This part closes the bottom of a router's carriage and holds the lower ends of its vertical guides. Datum: the vertical ball screw's axis, y rearward, and the face toward the slide above.

- Guide rods: two, 12 mm diameter, at x ±27, y 0, reaching 3.5 mm below the datum face, M5 in their ends.
- Ball screw: a 22 x 7 bearing that must be free to slide; its lower side is 8.5 mm below the datum face.
- Carriage block: stands on the datum face from y 45 to 65, M5 threads at x ±27, y 55; two 4 mm dowels at x ±34, y 60, standing out 5 mm.

In a stall each rod end pushes about 150 N along y. Tall work passes 13 mm below the datum face. The spindle, 52 mm in diameter, moves up and down at y -63. At the ends of travel there are walls 41.5 mm from the axis. Dusty, indoors. 1,500 a year.

There are 13 mm between the datum face and the work, so the plate is 12 mm thick and every screw head is sunk. At the rods a 3.5 mm seat and a 5.5 mm counterbore leave 3 mm of metal under the head. The block's screws are sunk 7 mm.

It is sawn from an extruded 6063-T6 section 80 mm wide, which clears the side walls by 1.5 mm. The length is 100 mm: 30 ahead of the screw, which leaves 7 mm to the spindle, and 70 behind it, 5 past the block. The 150 N pushes act in the plate's own plane, where it is stiffest.

The bearing gets a plain 22 H7 bore right through, so it can slide as the screw warms. Two reamed holes, 4.02 mm wide and 7 deep, slip over the block's dowels and set the rods square to it. The section also has a shallow channel along its outer face and a groove in each edge.

The model, in build123d:

```python
"""Bottom plate, drawn upside down: z runs downward from the face toward the slide. With top = True the code draws the carriage's top plate instead."""

from collections import namedtuple
from build123d import *

Thread = namedtuple("Thread", "pitch clear sink head key")
METRIC = {3: Thread(0.5, 3.4, 6.5, 5.5, 2.5), 4: Thread(0.7, 4.5, 8, 7, 3), 5: Thread(0.8, 5.5, 9.5, 8.5, 4), 6: Thread(1, 6.6, 11, 10, 5)}
Bearing = namedtuple("Bearing", "bore d w race")
SCREW_BEARING = Bearing(8, 22, 7, 12.5)  # 608
FIXED_BEARING = SCREW_BEARING._replace(w=11)  # 30/8, two rows of balls in angular contact
Bush = namedtuple("Bush", "rod d length span ring")
Z_BUSH = Bush(12, 21, 57, 46, 1.3)  # LM12LUU
DOWEL_SLIP = 4.02
DOWEL_DEPTH = 7
LEAD_IN, SMALL_LEAD_IN = 0.5, 0.3
MOTOR_PITCH = 47.14
SCREW_PASS = 17
FIXED_SEAT = 10.5
CAP_PITCH = 21
CAP_ROOM = 39
CAP_SUNK = 2.5
Z_ROD_SEAT = 3.5
BLOCK_L = 80
X_AXIS_Y = 87
CARRIAGE_W = BLOCK_L
CARRIAGE_T = 12
CHANNEL_W = 36
CHANNEL_D = 1
CARRIAGE_FRONT, TOP_PLATE_REAR, BOTTOM_PLATE_REAR = -30, 116, 70
Z_AHEAD, Z_ROD_X = 55, 27
PLATE_DOWEL_X = 34
PLATE_DOWEL_Y = 5
LINK_P = 20
CHAIN_SCREW_PITCH = 9
TOP_CLIP_AT = (-27, 70)
X_CHAIN_Y = 135.5
X_CHAIN_END = 5
WAY = {"+X": (1, 0, 0), "-X": (-1, 0, 0), "+Y": (0, 1, 0), "-Y": (0, -1, 0), "+Z": (0, 0, 1), "-Z": (0, 0, -1)}
BOTH = (-1, 1)
DOWN = (Align.CENTER, Align.CENTER, Align.MAX)
Holes = namedtuple("Holes", "kind d face points depth through sink", defaults=(True, 0))


def clearance(thread, face, points, depth, sink=0):
    return Holes("clear", thread, face, points, depth, True, sink)


def tapped(thread, face, points, depth, through=False):
    return Holes("tap", thread, face, points, depth, through)


def seat(d, face, points, depth, through=False):
    """A bored or reamed H7 hole with a lead-in."""
    return Holes("seat", d, face, points, depth, through)


def opening(d, face, points, depth, through=True):
    return Holes("open", d, face, points, depth, through)


def reamed(d, face, points, depth=DOWEL_DEPTH, through=False):
    """Holes for dowels, which are pressed into one piece and slip into the other."""
    return Holes("dowel", d, face, points, depth, through)


def core_depth(holes):
    """A blind thread is drilled two pitches deeper than it is tapped."""
    return holes.depth + 2 * METRIC[holes.d].pitch


def mouths(holes, lift=0):
    return [Plane(p, z_dir=WAY[holes.face]).offset(lift).location for p in holes.points]


def cut_holes(table):
    """Cuts the patterns into the part that is being built."""
    for h in table.values():
        with Locations(*mouths(h)):
            Cylinder((METRIC[h.d].clear if h.kind == "clear" else h.d) / 2, h.depth, align=DOWN, mode=Mode.SUBTRACT)
            if h.sink:
                Cylinder(METRIC[h.d].sink / 2, h.sink, align=DOWN, mode=Mode.SUBTRACT)
            if h.kind == "tap" and not h.through:
                Cylinder((h.d - METRIC[h.d].pitch) / 2, core_depth(h), align=DOWN, mode=Mode.SUBTRACT)
            if lead := {"seat": LEAD_IN, "dowel": SMALL_LEAD_IN}.get(h.kind):
                Cone(h.d / 2, h.d / 2 + lead, lead, align=DOWN, mode=Mode.SUBTRACT)


def square(pitch):
    return [(u * pitch / 2, v * pitch / 2) for u in BOTH for v in BOTH]


def mirrored(half):
    """A closed outline from its right half."""
    return [*half, *[(-u, v) for u, v in reversed(half) if u]]


def outline(points, mode=Mode.ADD):
    """A polygon in the sketch that is being built, whichever way round its corners run."""
    area = sum(a[0] * b[1] - a[1] * b[0] for a, b in zip(points, [*points[1:], points[0]]))
    return Polygon(*(points if area > 0 else points[::-1]), align=None, mode=mode)


MOTOR_HOLES = square(MOTOR_PITCH)
CHAIN_HOLES = [(LINK_P / 2, side * CHAIN_SCREW_PITCH / 2) for side in BOTH]  # along and across an end link


def screw_end_holes(fixed, face, centre, thick):
    """Where a ball screw passes a plate: the plain bore of its floating bearing, or the seat of its fixed one, with the recess and threads for the cap."""
    if not fixed:
        return {"bearing": seat(SCREW_BEARING.d, face, [centre], thick, True)}
    floor = Plane(centre, z_dir=WAY[face]).offset(-CAP_SUNK)
    return {
        "screw": opening(SCREW_PASS, face, [centre], thick),
        "cap": opening(CAP_ROOM, face, [centre], CAP_SUNK, False),
        "bearing": seat(FIXED_BEARING.d, face, [tuple(floor.origin)], FIXED_SEAT - CAP_SUNK),
        "cap screws": tapped(3, face, [tuple(floor.from_local_coords(p)) for p in square(CAP_PITCH)], 7),
    }


def carriage_section():
    """The section of both carriage plates; z = 0 is the face toward the slide."""
    half, t = CARRIAGE_W / 2, CARRIAGE_T
    with BuildSketch(Plane.XZ) as section:
        edge = [(half, 0), (half, t / 2 - 2.5), (half - 1.5, t / 2 - 1), (half - 1.5, t / 2 + 1), (half, t / 2 + 2.5), (half, t)]
        outline(mirrored([*edge, (CHANNEL_W / 2 + CHANNEL_D, t), (CHANNEL_W / 2, t - CHANNEL_D)]))
    return section.sketch


def carriage_holes(top):
    floor = CARRIAGE_T - CHANNEL_D
    thick = CARRIAGE_T if top else floor  # the bottom plate's bore starts on the channel's floor; on the top plate a motor's spacer stands on the lands beside it
    holes = {
        **screw_end_holes(top, "+Z", (0, 0, thick), thick),
        "rods": seat(Z_BUSH.rod, "-Z", [(s * Z_ROD_X, 0, 0) for s in BOTH], Z_ROD_SEAT),
        "dowels": reamed(DOWEL_SLIP, "-Z", [(s * PLATE_DOWEL_X, Z_AHEAD + PLATE_DOWEL_Y, 0) for s in BOTH]),
        "rod screws": clearance(5, "+Z", [(s * Z_ROD_X, 0, CARRIAGE_T) for s in BOTH], CARRIAGE_T, 5.5),
        "block": clearance(5, "+Z", [(s * Z_ROD_X, Z_AHEAD, CARRIAGE_T) for s in BOTH], CARRIAGE_T, 0 if top else 7),
    }
    if top:
        holes["motor"] = tapped(5, "+Z", [(u, v, CARRIAGE_T) for u, v in MOTOR_HOLES], CARRIAGE_T, True)
        holes["clip"] = tapped(4, "+Z", [(*TOP_CLIP_AT, CARRIAGE_T)], CARRIAGE_T, True)
        holes["chain"] = tapped(3, "-Z", [(X_CHAIN_END - u, X_CHAIN_Y - X_AXIS_Y + Z_AHEAD + v, 0) for u, v in CHAIN_HOLES], floor, True)
    return holes


top = False

with BuildPart() as plate:
    extrude(carriage_section().moved(Pos(0, CARRIAGE_FRONT, 0)), (TOP_PLATE_REAR if top else BOTTOM_PLATE_REAR) - CARRIAGE_FRONT, dir=WAY["+Y"])
    cut_holes(carriage_holes(top))

result = plate.part
```
